All the thrust of a ball screw ends in this support, up to 560 N either way. On upright slides the hanging load pulls away from the motor. Lengths run from the motor's face, heights from the top of the slide's base.

The base is 40 mm wide, with a groove 15.1 mm wide and 3 mm deep along its middle. It has two M4 threads at 32.5 mm, 11 mm off centre, 10 mm deep. The screw axis is 30 mm high.

The bearing measures 10 × 26 × 12 mm, and its outer ring may be 0.12 mm narrow. Its face toward the motor stands near 39 mm. A 2 mm steel cover with four 3.4 mm holes on 29 × 19 mm must clamp that ring without play.

The nut's screw heads come to 54.7 mm at the end of the stroke, and to 53.85 mm when the slide runs onto its limit sensor. A plate passes overhead at 50.2 mm. Build rate: 160 a year.

The bearing seat opens toward the motor, so a hanging load presses the ring on a solid shoulder. The cover clamps it, and takes only thrust toward the motor. The shoulder is 2.2 mm thick. At 560 N its shear is 560 / (π × 26 × 2.2) = 3 MPa.

The seat is 11.8 mm deep, with mouth and shoulder each held to ±0.02 mm. Even the deepest seat, 11.84 mm, leaves an 11.88 mm ring standing proud for the cover to grip.

Milled from 6061-T6, the block is an L. A 14 mm upright ends at 53.5 mm, clear of the nut's screws, and an 8 mm foot reaches 13 mm toward the motor for the two M4 screws. A 15 mm tongue in the base's groove sets it sideways.

Seat, shoulder and cover threads are cut in one holding. The foot is then milled to height from the seat, which puts the bearing on the screw's axis.

CAD program (FreeCAD, mm):

```python
"""Bearing block. Takes thrust away from the motor, and so a hanging load, on the shoulder of its seat; a tongue locates it in the base's groove.
x runs from the motor's face, and z from the underside of the base, 20 below its top."""

import math
import FreeCAD as App
import Part
from FreeCAD import Vector

PITCH = {2.5: 0.45, 3: 0.5, 4: 0.7, 5: 0.8, 6: 1, 8: 1.25}
TAP_DRILL = {2.5: 2.05, 3: 2.5, 4: 3.3, 5: 4.2, 6: 5, 8: 6.8}
CLEARANCE = {2.5: 2.9, 3: 3.4, 4: 4.5, 5: 5.5, 6: 6.6, 8: 9}
COUNTERBORE = {3: (6, 3.4), 4: (8, 4.4), 5: (10, 5.4), 6: (11, 6.4)}
LEAD_IN = 0.5
SIDES = (-1, 1)
BASE_W = 40
BASE_H = 20
AXIS_Z = 50
RAIL_SEAT_Z = 17
SUPPORT_X, SUPPORT_T, SUPPORT_FOOT, SUPPORT_TOP = 39.5, 14, (13, 8), 65
SUPPORT_R = 3
COVER_BOLTS = (29, 19)
COVER_NIP = 0.2
SHOULDER_D = 22
THRUST_D = 26
THRUST_W = 12
MGN15H_RAIL_W = 15

ALONG_X = Vector(1, 0, 0)
DOWN = Vector(0, 0, -1)


def tapped(at, way, size, depth):
    return [Part.makeCylinder(size / 2, depth, at, way),
            Part.makeCylinder(TAP_DRILL[size] / 2, depth + 3 * PITCH[size], at, way)]


def counterbored(at, way, size, depth):
    head_d, head_depth = COUNTERBORE[size]
    return [Part.makeCylinder(head_d / 2, head_depth, at, way),
            Part.makeCylinder(CLEARANCE[size] / 2, depth, at, way)]


def seat(at, way, d, depth):
    """A reamed or bored seat with its lead-in."""
    return [Part.makeCylinder(d / 2, depth, at, way),
            Part.makeCone(d / 2 + LEAD_IN, d / 2, LEAD_IN, at, way)]


def four(a, b, at=(0, 0)):
    return [(at[0] + i * a / 2, at[1] + j * b / 2) for i, j in ((-1, -1), (1, -1), (1, 1), (-1, 1))]


def outline(x):
    """The face across the block at x, with its tongue below and its rounded corners above."""
    w, t, top, r = BASE_W / 2, MGN15H_RAIL_W / 2, SUPPORT_TOP, SUPPORT_R
    m = r * (1 - math.sqrt(0.5))
    lower = Part.makePolygon([Vector(x, y, z) for y, z in (
        (-w, top - r), (-w, BASE_H), (-t, BASE_H), (-t, TONGUE_Z),
        (t, TONGUE_Z), (t, BASE_H), (w, BASE_H), (w, top - r))])
    right = Part.Arc(Vector(x, w, top - r), Vector(x, w - m, top - m), Vector(x, w - r, top)).toShape()
    upper = Part.LineSegment(Vector(x, w - r, top), Vector(x, r - w, top)).toShape()
    left = Part.Arc(Vector(x, r - w, top), Vector(x, m - w, top - m), Vector(x, -w, top - r)).toShape()
    return Part.Face(Part.Wire(lower.Edges + [right, upper, left]))


SUPPORT_SPOTS = [(SUPPORT_X - 7, side * 11) for side in SIDES]
ON_AXIS = Vector(SUPPORT_X, 0, AXIS_Z)
TONGUE_Z, SUPPORT_FOOT_X, SUPPORT_FOOT_Z = RAIL_SEAT_Z + 0.2, SUPPORT_X - SUPPORT_FOOT[0], BASE_H + SUPPORT_FOOT[1]

block = outline(SUPPORT_FOOT_X).extrude(Vector(SUPPORT_FOOT[0] + SUPPORT_T, 0, 0))

# room above the foot
block = block.cut(Part.makeBox(SUPPORT_FOOT[0] + 1, BASE_W + 2, SUPPORT_TOP - SUPPORT_FOOT_Z + 1,
                               Vector(SUPPORT_FOOT_X - 1, -BASE_W / 2 - 1, SUPPORT_FOOT_Z)))

holes = [Part.makeCylinder(SHOULDER_D / 2, SUPPORT_T, ON_AXIS, ALONG_X)]
holes += seat(ON_AXIS, ALONG_X, THRUST_D, THRUST_W - COVER_NIP)  # bearing 3000
for y, z in four(*COVER_BOLTS, (0, AXIS_Z)):
    holes += tapped(Vector(SUPPORT_X, y, z), ALONG_X, 3, 8)
for x, y in SUPPORT_SPOTS:
    holes += counterbored(Vector(x, y, SUPPORT_FOOT_Z), DOWN, 4, SUPPORT_FOOT[1])
for hole in holes:
    block = block.cut(hole)

result = block.removeSplitter()
Part.show(result)
```
